Four of these parts hold the shelf of a vessel carrier above its tray. The tray's 2 mm top and the shelf's 3 mm sheet leave 130 mm between them, and an M4 x 8 screw comes through each sheet on the part's axis. An opening in the tray begins 5 mm from that axis, and a heating block passes 7 mm from it when the carrier is lifted. Each part carries 37 N downward and a quarter of a 50 N sideways knock on the shelf. The carrier goes through steam at 121 °C after every culture. With twelve in a system, 1,200 are used each year.

A plain round spacer will do: 304 rod, sawn to 130 mm and tapped M4 at both ends. It needs no turning, and the steel stands steam.

The diameter is 8 mm. The end face then sits wholly on the tray, 1 mm short of the opening, and the rod stays 3 mm clear of the passing block. Around the M4 thread there are still 2 mm of wall.

Strength isn't the issue. A quarter of the knock, 12.5 N, bends a post held at both ends with 12.5 x 130 / 2 = 810 N mm, or 16 MPa.

The screws reach 6 mm into the lower end and 5 mm into the upper one. Threads 8 mm deep let both screws clamp the sheets before they run out of thread, and the drill goes about 2 mm deeper to leave the tap room. Both ends are alike, so the part can't be fitted upside down.

The model, in FreeCAD:

```python
"""Pillar."""

import FreeCAD as App
import Part
from FreeCAD import Vector

LID_Z = 324
CLAMP_FOOT = -25
SEAT_T = 6
TRAY_Z = 160
SHELF_T = 3
PILLAR_D = 8
SHELF_Z = LID_Z + CLAMP_FOOT - SEAT_T
PILLAR_H = SHELF_Z - SHELF_T - TRAY_Z
OVER = App.Placement(Vector(0, 0, 0), App.Rotation(Vector(1, 0, 0), 180))


def blind(d, pitch, depth, *places):
    """Tapped blind holes, drilled three pitches deeper."""
    core, floor = (d - pitch) / 2, -depth - 3 * pitch
    thread = Part.makeCylinder(d / 2, depth, Vector(0, 0, -depth))
    drill = Part.makeCylinder(core, 3 * pitch, Vector(0, 0, floor))
    tip = Part.makeCone(0, core, 0.6 * core, Vector(0, 0, floor - 0.6 * core))
    hole = thread.multiFuse([drill, tip])
    return [hole.transformed(place.toMatrix()) for place in places]


pillar = Part.makeCylinder(PILLAR_D / 2, PILLAR_H)
top = App.Placement(Vector(0, 0, PILLAR_H), App.Rotation())
for hole in blind(4, 0.7, 8, OVER, top):
    pillar = pillar.cut(hole)

result = pillar
Part.show(result)
```
